Between the motor and the reducer of a robot arm's first joint sits a spur pair, and this is its driven wheel. It fixes to the end of the reducer's hollow input shaft: 90 mm outside, 64 mm bore, six M5 threads on a 77 mm circle.

Taking the shaft's end face as datum, the motor's pinion has 22 teeth of module 2, 20 mm wide, from 3 to 23 mm beyond it, on an axis 100 mm away. The reducer's body starts 4 mm behind the datum. The greased gear room is 168 mm across and ends 30 mm beyond it. A fixed 60 mm cable tube passes through the middle. The shaft turns at up to 1,240 rpm and takes 67 N m at peak, in both directions. The maker needs 100 a year.

A centre distance of 100 mm with 22 teeth of module 2 leaves 78 teeth for the wheel. Its tip circle is 160 mm, 4 mm clear of the room all round.

The teeth are 18 mm wide, 1 mm inside the pinion's at each end, so small axial errors do not shorten the contact. Peak tooth force is 67 N m / 0.078 m = 860 N, or about 55 MPa at the root. Running both ways at speed, the flanks need hardness more than the roots need strength, so the wheel is 16MnCr5: turned, drilled, hobbed and case-hardened.

A 100 mm hub, 7 mm long, brings the wheel to the shaft. A 90 mm seat, 3 mm deep, centres it and is ground last, after hardening has moved the metal. A groove 1 mm wide and 0.3 mm deep is turned into the seat at its shoulder before hardening: without it, grinding would leave a fillet in the corner, which can hold the gear off the shaft's end face. With the 0.4 mm chamfer, 1.6 mm of seat is left to centre the wheel. Six M5 screws clamp it from the far side; their heads stay 3 mm off the room's floor. The 64 mm bore leaves 2 mm round the cable tube.

The part in build123d (millimetres):

```python
"""J1 wheel. z = 0 is the face farthest from the reducer, and z runs toward the reducer; the shaft's end face lies at z = 22."""

import math
from collections import namedtuple
from build123d import *

Gear = namedtuple("Gear", "module teeth face bore hub_d hub_l")
BACKLASH = 0.2
J1_WHEEL = Gear(2, 78, 18, 64, 100, 7)
J1_INPUT = (90, 77, 5)
LEAD = 0.4  # lead-in chamfer
CLEAR = {3: 3.4, 4: 4.5, 5: 5.5, 6: 6.6, 8: 9, 10: 11, 12: 13.5, 16: 17.5, 20: 22}
XP = (1, 0, 0)
YP = (0, 1, 0)
ZP = (0, 0, 1)
ZN = (0, 0, -1)
SIDES = (-1, 1)
CUT = Mode.SUBTRACT
STANDING, HANGING = (Align.CENTER, Align.CENTER, Align.MIN), (Align.CENTER, Align.CENTER, Align.MAX)


def ring(d, count, first=None):
    """Points on a bolt circle; they straddle the x axis unless the first angle is given."""
    first = 180 / count if first is None else first
    return [(d / 2 * math.cos(a), d / 2 * math.sin(a)) for a in (math.radians(first + k * 360 / count) for k in range(count))]


def frame(at, way, across=None):
    """A place whose z axis points along way."""
    return Plane(origin=at, z_dir=way, x_dir=across or (YP if abs(way[0]) == 1 else ZP if way[0] else XP)).location


def outline(*corners):
    """A face through corners (x, y) or (x, y, radius)."""
    ends, edges = [], []
    for before, here, after in zip(corners[-1:] + corners[:-1], corners, corners[1:] + corners[:1]):
        p = Vector(*here[:2])
        a, b = (Vector(*before[:2]) - p).normalized(), (Vector(*after[:2]) - p).normalized()
        r, half = here[2] if len(here) > 2 else 0, math.acos(max(-1, min(1, a.dot(b)))) / 2
        ends.append((p + a * (r / math.tan(half)), p + (a + b).normalized() * (r / math.sin(half) - r), p + b * (r / math.tan(half))) if r else (p,))
    for here, after in zip(ends, ends[1:] + ends[:1]):
        if len(here) > 1:
            edges.append(Edge.make_three_point_arc(*here))
        if (after[0] - here[-1]).length > 1e-6:
            edges.append(Edge.make_line(here[-1], after[0]))
    return Face(Wire(edges))


def involute_teeth(gear):
    """Spur teeth, 20 degrees, the first one on the x axis."""
    pitch = gear.module * gear.teeth / 2
    base, tip, root = pitch * math.cos(math.radians(20)), pitch + gear.module, pitch - 1.25 * gear.module
    unwound = lambda r: math.tan(a := math.acos(min(base / r, 1))) - a
    half = lambda r: (math.pi * gear.module / 2 - BACKLASH / 2) / (2 * pitch) + unwound(pitch) - unwound(r)
    at = lambda k, side, r: Vector(r, 0).rotate(Axis.Z, math.degrees(math.tau * k / gear.teeth + side * half(r)))
    start, edges = max(base, root), []
    radii = [start + (tip - start) * f for f in (0, 0.1, 0.3, 0.6, 1)]
    for k in range(gear.teeth):
        edges += [Edge.make_spline([at(k, side, r) for r in radii]) for side in SIDES]
        edges += [Edge.make_line(at(k, side, root), at(k, side, start)) for side in SIDES if start > root]
        edges += [Edge.make_three_point_arc(at(k, -1, tip), at(k, 0, tip), at(k, 1, tip)), Edge.make_three_point_arc(at(k, 1, root), at(k + 0.5, 0, root), at(k + 1, -1, root))]
    return Face(Wire(edges))


def pad(face, span, plane=Plane.XY, mode=Mode.ADD):
    """Extrudes a face drawn on plane between two heights."""
    extrude(plane.offset(min(span)) * face, amount=abs(span[1] - span[0]), dir=plane.z_dir, mode=mode)


def turned(*profile, at=Location(), mode=Mode.ADD):
    """Revolves a profile of (radius, height) about the z axis of at."""
    revolve(at * (Plane.XZ * outline(*profile)), Axis.Z.located(at), mode=mode)


def holes(way, points, d, depth):
    """Holes into a face that looks along way."""
    with Locations(*[frame(p, way) for p in points]):
        Cylinder(d / 2, depth, align=HANGING, mode=CUT)


def on_z(points, z):
    return [(x, y, z) for x, y in points]


WHEEL_SEAT = 3
RELIEF_W, RELIEF_T = 1, 0.3  # groove at the seat's shoulder, turned before hardening, so that grinding leaves no fillet
gear = J1_WHEEL
shaft = J1_INPUT

top = gear.face + gear.hub_l
with BuildPart() as wheel:
    pad(involute_teeth(gear), (0, gear.face))
    Cylinder(gear.hub_d / 2, top, align=STANDING)
    turned((0, 0), (gear.bore / 2, 0), (gear.bore / 2, top - WHEEL_SEAT), (shaft[0] / 2 + RELIEF_T, top - WHEEL_SEAT),
           (shaft[0] / 2 + RELIEF_T, top - WHEEL_SEAT + RELIEF_W), (shaft[0] / 2, top - WHEEL_SEAT + RELIEF_W), (shaft[0] / 2, top - LEAD), (shaft[0] / 2 + LEAD, top), (0, top), mode=CUT)
    holes(ZN, on_z(ring(shaft[1], 6), 0), CLEAR[shaft[2]], top - WHEEL_SEAT)

result = wheel.part
```
